- Job: hold the loose lower tail of a sheet-metal belt guard, under a large pulley.
- Datum: on the outer face of an upright frame plate, square below the pulley's axis, level with the top of the guard's tail.
- The frame plate offers its face only from about 62 mm ahead of the datum.
- The guard's tail is level 2 mm sheet, 20 mm wide. Its two M6 screw points lie 20 and 96 mm outward, both 10 mm ahead. Screws can only be reached from below.
- The pulley's rim turns 22 mm above the datum.
- Load: the guard's shaking and a push of about 200 N by hand or clod.
- Mud and weeds.
- Needed: 300 a year.

Only 22 mm is free under the turning rim, so this is a flat plate, laser-cut from 8 mm S235. It leaves 14 mm of air below the pulley.

Nobody can hold a nut in that gap. The two holes are therefore tapped M6 right through, and 8 mm of thickness gives more than a full diameter of thread. The guard's tail bolts up from beneath.

The frame plate starts 62 mm ahead of the datum, so the stay can't run straight out from it. Its root edge is 105 mm long, of which the front 43 mm meets the frame plate for welding. From there the outline tapers to 20 mm at the tip, 106 mm out. The tip matches the width of the guard's tail, and the taper leaves less ledge for soil.

The part in FreeCAD (millimetres):

```python
"""Guard stay. The datum on the frame plate's outer face is at (-210, 0, 0); -x runs outward, y ahead and z up."""

import FreeCAD as App
import Part
from FreeCAD import Vector

FRAME_TUBE = (80, 60, 4)
RAIL_XS = (-172, 205)
HORN_T = 8
GUARD_TAIL, GUARD_STAY_T, GUARD_STAY_ROOT, GUARD_STAY_BOLT_XS = 20, 8, 105, (-306, -230)
CORNER_R = 4

root, tip = RAIL_XS[0] - FRAME_TUBE[1] / 2 - HORN_T, GUARD_STAY_BOLT_XS[0] - GUARD_TAIL / 2
outline = [
    Vector(root, 0, 0),
    Vector(root, GUARD_STAY_ROOT, 0),
    Vector(root - GUARD_TAIL, GUARD_STAY_ROOT, 0),
    Vector(tip, GUARD_TAIL, 0),
    Vector(tip, 0, 0),
]

# A flat piece on z = 0
stay = Part.Face(Part.makePolygon(outline + outline[:1])).extrude(Vector(0, 0, GUARD_STAY_T))

# All upright edges are rounded but the one at the root's far end
sharp = Vector(root, GUARD_STAY_ROOT, GUARD_STAY_T / 2)
corners = [
    e for e in stay.Edges
    if e.BoundBox.ZLength > GUARD_STAY_T / 2 and e.CenterOfMass.distanceToPoint(sharp) > 0.01
]
stay = stay.makeFillet(CORNER_R, corners)

# Holes right through, along z
for x in GUARD_STAY_BOLT_XS:
    stay = stay.cut(Part.makeCylinder(6 / 2, GUARD_STAY_T + 2, Vector(x, GUARD_TAIL / 2, -1)))

result = stay
Part.show(result)
```
